Two of these at each end keep a 4.25 kg battery from sliding lengthwise in a drone. The space between the end panel and the battery is 20 mm. Next to the battery goes a foam buffer, 26 x 24 mm and 5 mm thick, which should be squeezed by 1 mm when the box is shut. Your piece fills the rest and backs the whole buffer.

It is fixed to the panel's flat inner face, on a door in two of the four places, so keep it light. Sideways there are 15.5 mm from the buffer's centre to a guide rail. Take 3 g as the worst jolt, shared by the two stops at one end: 63 N each. Yearly need: 480.

The squeezed buffer takes 4 of the 20 mm, so the stop is 16 mm deep. Its outline is the buffer's, 26 x 24 mm, which supports the foam to its edges and stays 2.5 mm short of the rail.

A solid block would be dead weight on the door. I leave 2 mm walls, a 2 mm web down the middle and a 2 mm closed face under the foam. The two cells, 10 x 20 mm and 14 mm deep, open toward the panel. The rims of walls and web give about 220 mm² to bond, and at 63 N they carry only 0.3 MPa. The web also halves the span of the closed face.

PA12 sintered from powder needs no mould. The open cells let loose powder fall out, and the piece is printed with its closed face down.

The part in build123d (millimetres):

```python
"""Battery stop."""

from build123d import *

PLATE = 2
BOX_L = 300
BATTERY = (122, 256, 62)
BUFFER = (26, 24, 5)
BUFFER_SQUEEZE = 1
STOP_DEPTH, STOP_WALL = BOX_L / 2 - PLATE - BATTERY[1] / 2 - BUFFER[2] + BUFFER_SQUEEZE, 2


def window(x, y, width, length, radius, plane=Plane.XY):
    with BuildSketch(plane, mode=Mode.PRIVATE) as sketch:
        with Locations((x, y)):
            RectangleRounded(width, length, radius)
    return sketch.sketch


width, length, _ = BUFFER
cell = (width - 3 * STOP_WALL) / 2
with BuildPart() as stop:
    extrude(window(0, 0, width, length, 2), STOP_DEPTH)
    for side in (-1, 1):
        extrude(window(side * (cell + STOP_WALL) / 2, 0, cell, length - 2 * STOP_WALL, 1), STOP_DEPTH - STOP_WALL, mode=Mode.SUBTRACT)

result = stop.part
```
